Front half of the hinged jaw of a clamp meter. It carries half of an iron core and the thumb lever that opens it.

Datum: pivot axis at x = y = 0, seam at z = 0; y towards the tips, x towards the thumb.

- Turns 30 degrees on a 4 mm pin, between arms whose faces are at z = ±9.8.
- Core 7 mm wide, z = ±4, in 0.8 mm rubber. Its ends are at (-6, 14.5) and (-20.2, 67), its outer side at x = 8.5. A 3 mm sponge presses there, at y = 37.
- The core's upper end enters a socket: x to -21.7, y 61.6 to 73.2, z to 7.8.
- Spring 7.5 mm across, along x at y = -12.5, ending at x = 12; up to 32 N.
- Thumb: 30 N.
- The rear half's welding tongue is 1.1 mm wide, 0.7 mm inside the outline, 0.6 mm past the seam.
- The thumb must not slip onto the jaw.
- 110 °C; flame-retardant; 50,000 a year.

At 110 °C, with a spring always pushing, the half is flame-retardant polycarbonate. It is injection moulded with 1.8 mm side walls, and the pivot hole is reamed to 4.05 mm so that it turns freely on the pin.

The body is 9.5 mm deep. A raised ring round the hole brings it to 9.6 mm, so only the ring can rub on the arm, with 0.2 mm of play. A hub carries the hole inside, and a web ties it to the spring's seat. Another rib runs from the seat towards the thumb, so the two forces meet almost directly.

The lever has three rounded ribs for grip. Above them a cored ridge stands 4.5 mm out from the jaw's side as the barrier.

At the tip a shroud with 1.1 mm walls covers the core's end and enters the socket with 0.8 mm to spare in z. Its inner lip is chamfered to swing clear. A step round the edge, its floor 0.6 mm from the seam, takes the tongue.

CAD program (CadQuery, mm):

```python
"""Moving jaw front. Here the pivot axis is at x = 19, y = 159, and not at the brief's x = y = 0; the seam is at z = 0 in both."""

import math
import cadquery as cq

HALF = 16.5
PLAY = 0.2
SLOT_Z = 9.8
LENGTH, JAW_X, JAW_Z, JAW_WALL, JAW_ROOM, JAW_SEAM, JAW_EDGE = 234, 32, 9.5, 1.8, 7.8, 0.15, 1.2
WELD_LIP, WELD_Z = 0.7, 0.6  # the step joint between the halves
THROAT_X = 17.5
THROAT_Y = (185.5, 219.5)
JOINT_X, TIP_X = 13, -1.2  # where the cores meet: beside the pivot, past the coil, and inside the fixed tip
SHROUD, SHROUD_Z, SHROUD_T = (-2.4, 220.9, 231), 7, 1.1  # it hides the moving core's end, and enters the fixed tip
SHROUD_LEAD = (1, 0.6)  # a chamfer on its inner lip, which swings close by the fixed core's floating end
PIVOT = (19, 159)
PIN_D = 4
PIN_HOLE = 4.05
HEEL = [(25, 142, 2), (36, 138, 2.5)]
LEVER = [(JOINT_X + JAW_SEAM, 155, 5), *HEEL]
LEVER_TIP, LEVER_ROOT = (45, 142.5), (33, 161.3)
LEVER_RIBBED, LEVER_RIBS, LEVER_RIB_H = [(42.4, 146.4), (35.9, 157.4)], 3, 2
BARRIER = [(36.5, 162.3, 1.8), (36.5, 166.5, 1.8), (JAW_X, 167.3, 1)]
MARK_X, MARK_Y, MARK_W, MARK_H = (21, 27), 199, 3.4, 0.7  # arrows by which the wire is centred
LEVER_MOUTH, BARRIER_CORING = (10, 29, 136, 162.5), (28, 34.8, 163.5, 165.4)
CORE_X, CORE_W, CORE_LOW, CORE_HIGH, SHEET, SHEETS = 27.5, 7, 170, 229.5, 0.5, 16
CORE_Y = CORE_LOW + CORE_W / 2, CORE_HIGH - CORE_W / 2
CORE_Z = SHEET * SHEETS / 2
CHANNEL_T = 0.8
STACK_PLAY = 0.3
CORE_FLOAT = 0.3
PAD_Y = 196
SPRING_Y = 146.5
SPRING_X = (6.5, 31)
SPRING_D = 7.5
CRADLE = 2
SEAT_R = SPRING_D / 2 + 0.4


def tan(degrees):
    return math.tan(math.radians(degrees))


def box(x0, x1, y0, y1):
    return [(x0, y0, 0), (x1, y0, 0), (x1, y1, 0), (x0, y1, 0)]


def outline(corners, z, inset=0):
    """The wire around the corners (x, y, radius) at height z, drawn in by inset."""
    bends = []
    for a, b, c in zip(corners[-1:] + corners, corners, corners[1:] + corners[:1]):
        start, at, end = (cq.Vector(p[0], p[1], z) for p in (a, b, c))
        u, v = (at - start).normalized(), (end - at).normalized()
        scale = 1 / (1 + u.dot(v))
        turn = u.cross(v).z * scale  # the tangent of half the bend, positive to the left
        corner = at + cq.Vector(0, 0, 1).cross(u + v) * (inset * scale)
        radius = max(b[2] - inset * math.copysign(1, turn), 0) if b[2] else 0
        reach = radius * abs(turn)
        bends.append((corner - u * reach, u, corner + v * reach, reach))
    edges = []
    for (p, u, q, reach), following in zip(bends, bends[1:] + bends[:1]):
        if reach:
            edges.append(cq.Edge.makeTangentArc(p, u, q))
        edges.append(cq.Edge.makeLine(q, following[0]))
    return cq.Wire.assembleEdges(edges)


def slab(corners, z0, z1, taper, inset=0):
    """A solid on an outline from z0 to z1, narrowing by the taper."""
    far = inset + abs(z1 - z0) * tan(taper)
    return cq.Workplane(obj=cq.Solid.makeLoft([outline(corners, z0, inset), outline(corners, z1, far)], True))


def rib(corners, root, tip):
    """A drafted rib that has its outline at the tip."""
    return slab(corners, root, tip, 0.6, inset=-abs(tip - root) * tan(0.6))


# the jaw's outline, over the shoulder and down the throat
JAW = [(JAW_X, 219.2, 34), (10.5, LENGTH, 18), (JAW_SEAM, LENGTH, 0), (JAW_SEAM, THROAT_Y[1], 0), (6, THROAT_Y[1], 3.5),
       (THROAT_X, 211.6, 19.5), (THROAT_X, THROAT_Y[0], 2), (JOINT_X + JAW_SEAM, THROAT_Y[0], 0)]
MOVING = LEVER + [(LEVER_TIP[0] - 0.7, LEVER_TIP[1] - 0.35, 2.5), (JAW_X, LEVER_ROOT[1], 5)] + JAW


def ribbed_lever():
    first, last = (cq.Vector(*p) for p in LEVER_RIBBED)
    out, steps = (last - first).normalized().cross(cq.Vector(0, 0, LEVER_RIB_H / 2)), 2 * LEVER_RIBS - 1
    waves = [first + (last - first) * (k / steps) + out * (1 if k % 2 else -1) for k in range(steps + 1)]
    return LEVER + [(*LEVER_TIP, 2)] + [(p.x, p.y, 1.5) for p in waves] + [(*LEVER_ROOT, 0.8)] + BARRIER + JAW


def core():
    """The core's outline."""
    x, low, high = CORE_X - CORE_W, CORE_LOW + CORE_W, CORE_HIGH - CORE_W
    return [(JOINT_X, CORE_LOW, 0), (CORE_X, CORE_LOW, 8), (CORE_X, 216.8, 29.5), (9.1, CORE_HIGH, 13.5), (TIP_X, CORE_HIGH, 0),
            (TIP_X, high, 0), (6.9, high, 6.5), (x, 213.2, 22.5), (x, low, 1), (JOINT_X, low, 0)]


def tip_hollow():
    """The inside of the moving jaw's shroud."""
    x, low, high, (run, drop) = SHROUD[0], SHROUD[1] + SHROUD_T, SHROUD[2] - SHROUD_T, SHROUD_LEAD
    plan = [(x - run, low - 2 * drop, 0), (x + run, low, 0), (JAW_SEAM, low, 0), (JAW_SEAM, high, 0), (x - run, high, 0)]
    return slab(plan, 0, SHROUD_Z - SHROUD_T, 1)


# the shell, with its shroud and mark
part = slab(ribbed_lever(), JAW_SEAM, JAW_Z, 1).faces(">Z").edges().fillet(JAW_EDGE)
part = part.union(slab(box(SHROUD[0], 1, *SHROUD[1:]), JAW_SEAM, SHROUD_Z, 1))
mark = (
    cq.Workplane("XY", origin=(0, 0, JAW_Z))
    .polyline([(MARK_X[0], MARK_Y), (MARK_X[1], MARK_Y - MARK_W / 2), (MARK_X[1], MARK_Y + MARK_W / 2)])
    .close()
    .extrude(MARK_H)
)
part = part.union(mark)

# the room inside, with ribs that hold the core
room = slab(MOVING, 0, JAW_ROOM, 1, inset=JAW_WALL)
seat = slab(core(), 0, CORE_Z + CHANNEL_T + PLAY, 0.6, inset=-CHANNEL_T - CORE_FLOAT)
ribs = [box(THROAT_X - 1, JAW_X, y - 0.6, y + 0.6) for y in (PAD_Y - 7, PAD_Y + 7)] + [box(11, 12.2, 208, LENGTH)]
for plan in ribs:
    room = room.cut(rib(plan, JAW_Z, 1.5).cut(seat))
part = part.cut(room).cut(tip_hollow())

# the step joint
part = part.cut(cq.Workplane(obj=outline(MOVING, 0, WELD_LIP)).toPending().extrude(WELD_Z))

# notches for the core's ends
for x, y in zip((JOINT_X, TIP_X), CORE_Y):
    notch = box(x - 4, x + 4, y - CORE_W / 2 - PLAY, y + CORE_W / 2 + PLAY)
    part = part.cut(rib(notch, -2, CORE_Z + STACK_PLAY))

# the mouth that takes the spring, and the coring of the barrier
for plan in (LEVER_MOUTH, BARRIER_CORING):
    part = part.cut(slab(box(*plan), -2, JAW_ROOM, 0.6))

x, (px, py) = SPRING_X[1], PIVOT
web = [(px - 1.1, py, 0), (x - 1.6, SPRING_Y + 4.5, 0), (x + 0.6, SPRING_Y + 4.5, 0), (px + 1.1, py, 0)]  # from hub to seat
part = part.union(rib(box(x - CRADLE + 0.2, x + 1.4, SPRING_Y - 5, SPRING_Y + 5), JAW_ROOM, WELD_Z))
part = part.union(rib(box(x + 1, LEVER_RIBBED[0][0] - 2.4, SPRING_Y - 0.6, SPRING_Y + 0.6), JAW_ROOM, 1.5))  # from seat to thumb
part = part.union(rib(web, JAW_ROOM, 1.5))

# hub and thrust ring
hub = cq.Solid.makeCone(PIN_D, PIN_D + JAW_ROOM * tan(0.6), JAW_ROOM, cq.Vector(px, py, 0))
ring = cq.Workplane("XY", origin=(px, py, JAW_Z)).circle(PIN_D + 0.5).extrude(SLOT_Z - PLAY - JAW_Z)
part = part.union(hub).union(ring)

spring_seats = cq.Workplane("YZ", origin=(SPRING_X[0], SPRING_Y, 0)).circle(SEAT_R).extrude(SPRING_X[1] - SPRING_X[0])
pin_hole = cq.Workplane("XY", origin=(px, py, 0)).circle(PIN_HOLE / 2).extrude(HALF, both=True)

result = part.cut(spring_seats).cut(pin_hole)
```
